All power, signals and air enter a robot through one opening in its iron base, 230 by 114 mm, in a dusty brickworks; this part closes the opening and holds the connectors, and 150 are needed a year. From the opening's centre, the base has six M6 threads at x = 0 and ±95, y = ±68 mm, under a foam gasket 270 by 170 mm. Two heavy-duty sockets are fitted from outside: one at −35, −27 needs a cut-out of 112 by 36 mm and M4 screws at 130 by 32, the other at −35, 27 needs 86 by 36 mm and M4 at 103 by 32. An M20 air union with a panel nut sits at 75, 0.

This is a flat cover with openings, so it is laser-cut from sheet; at 150 a year no press tool pays. The outline is 270 by 170 mm, the size of the gasket, so that the foam is pressed over its whole face.

The sheet is 4 mm mild steel. That spans the opening between the M6 screws and gives the sockets' eight M4 screws nearly six turns of thread. So they go in from outside, and no nuts have to be held behind the plate.

Between the two socket cut-outs a bar 18 mm wide remains, and the sockets' threads lie beyond the ends of the cut-outs. The union has a plain 20.5 mm hole, as its own nut holds it. The six fixing holes are 7 mm, to allow for the threads' places in the casting. The plate is painted against rust. But the larger socket carries 400 V, and paint and foam part the plate from the earthed base: without an earth lead of its own, a chafed core could make it live. So it has an M6 thread at 75, −40, which is masked from the paint together with the inner face for 20 mm across round it. A screw from inside, with a toothed lock washer, holds the ring of a 10 mm² earth lead there, as thick as the socket's largest cores, and shuts the hole against dust. The lead is asked of the harness's designer, and a thread for its other end, M6 and 13 mm deep in bare iron, of the base's.

The part in CadQuery (millimetres):

```python
"""Connector plate."""

import cadquery as cq

# cutout and screw pitch: the lengths of a heavy-duty bulkhead housing
POWER_SOCKET = (112, 130)
SIGNAL_SOCKET = (86, 103)
SOCKET_WIDTH = (36, 32)

COVER_W, COVER_H, COVER_T = 270, 170, 4
COVER_SCREWS = [(x, y) for x in (-95, 0, 95) for y in (-68, 68)]
SOCKETS = {"Power socket": (POWER_SOCKET, (-35, -27)), "Bulkhead socket": (SIGNAL_SOCKET, (-35, 27))}  # motors, signals
AIR_INLET, UNION_HOLE = (75, 0), 20.5
EARTH_POINT = (75, -40)  # for the earth lead to the base: the inner face stays free of paint for 20 across round it


def socket_cutout(length, at=(0, 0)):
    return (
        cq.Workplane("XY")
        .box(length, SOCKET_WIDTH[0], COVER_T, centered=(True, True, False))
        .edges("|Z")
        .fillet(3)
        .translate((*at, 0))
    )


def make_base_cover():
    return (
        cq.Workplane("XY")
        .box(COVER_W, COVER_H, COVER_T, centered=(True, True, False))
        .edges("|Z")
        .fillet(6)
        .faces(">Z")
        .workplane(origin=(0, 0, COVER_T))
        .pushPoints(COVER_SCREWS)
        .hole(7)
    )


cover = (
    make_base_cover()
    .faces(">Z")
    .workplane(origin=(0, 0, COVER_T))
    .pushPoints([AIR_INLET])
    .hole(UNION_HOLE)
    .faces(">Z")
    .workplane(origin=(0, 0, COVER_T))
    .pushPoints([EARTH_POINT])
    .hole(6)
)

for (cutout, pitch), at in SOCKETS.values():
    cover = (
        cover.cut(socket_cutout(cutout, at))
        .faces(">Z")
        .workplane(origin=(*at, COVER_T))
        .rarray(pitch, SOCKET_WIDTH[1], 2, 2)
        .hole(4)
    )

result = cover
```
